Each motor controller on a spraying drone sits in a finned case, closed by a flat aluminium lid 4 mm thick. This part seals the joint to IP67.

- Lid and case flange: 162 × 80 mm, corners of 7 mm radius.
- Case opening: 153 × 71 mm, its corners cut off by about 17 mm each way.
- Fixing: only four M4 screws, at ±74 and ±33 mm from the middle.
- Round each screw the case has a pad, 7.6 mm across and 1 mm high, that meets the lid and sets the gap.
- Two M4 threads for an antenna go right through the lid, at −65 and ±35 mm from the middle. One holds a screw on the rear arms, and none on the front arms.
- The case is opened for service and closed again.
- Spray, washing, and heat from the controller on days of 40 °C.
- 4,000 a year.

The screws stand 148 mm apart along a thin lid. Solid rubber would need so much force that the lid would bow between them and leak. Closed-cell EPDM foam seals at a far lower pressure and stands up to water and heat.

The sheet is 1.5 mm thick. The pads stop the lid at 1 mm, so the foam is always squeezed by a third, however hard the screws are turned.

The outline follows the flange, and the window follows the case's opening. That leaves a band 4.5 mm wide along the sides. At the corners 8 mm holes clear the pads. They lie outside the sealing line, with about 4 mm of foam between each hole and the window, so water that creeps down a screw still stays out.

The lid's antenna threads are a weak spot: they open onto the band, with only 1.35 mm of foam between each thread and the window, too little to rely on for IP67. The gasket can't be wider there, because the case's opening begins at the window's edge. So the lid's designer is asked to have each empty thread shut with an M4 × 4 set screw in sealing compound, flush with the lid's inner face, before the case is closed: two on each front arm and one on each rear arm. The antenna's screw is to be set in the same compound. Water then has no way in shorter than the 4 mm of foam at the screw holes, and the set screws stay in the lid when the case is opened. The lid's design still lacks them, and until they are in, the joint can't be relied on for IP67.

A steel-rule die cuts outline, window and holes in one stroke, and costs little for 4,000 a year.

The part in CadQuery (millimetres):

```python
"""Controller gasket."""

import cadquery as cq

ESC_L = 162
ESC_H = 80
ESC_GASKET_FREE = 1.5
ESC_PAD_D = 7.6
ESC_SCREWS = [(x, z) for x in (-74, 74) for z in (-33, 33)]

ESC_CUP = [(61, -38.5), (79.5, -20), (79.5, 20), (61, 38.5),
           (-61, 38.5), (-79.5, 20), (-79.5, -20), (-61, -38.5)]

opening = (
    cq.Workplane("XY")
    .polyline(ESC_CUP)
    .close()
    .offset2D(-3)
    .extrude(ESC_GASKET_FREE)
    .edges("|Z")
    .fillet(0.25)
)

result = (
    cq.Workplane("XY")
    .box(ESC_L, ESC_H, ESC_GASKET_FREE, centered=(True, True, False))
    .edges("|Z")
    .fillet(7)
    .faces(">Z")
    .workplane(origin=(0, 0, 0))
    .pushPoints(ESC_SCREWS)
    .hole(ESC_PAD_D + 0.4)
    .cut(opening)
)
```
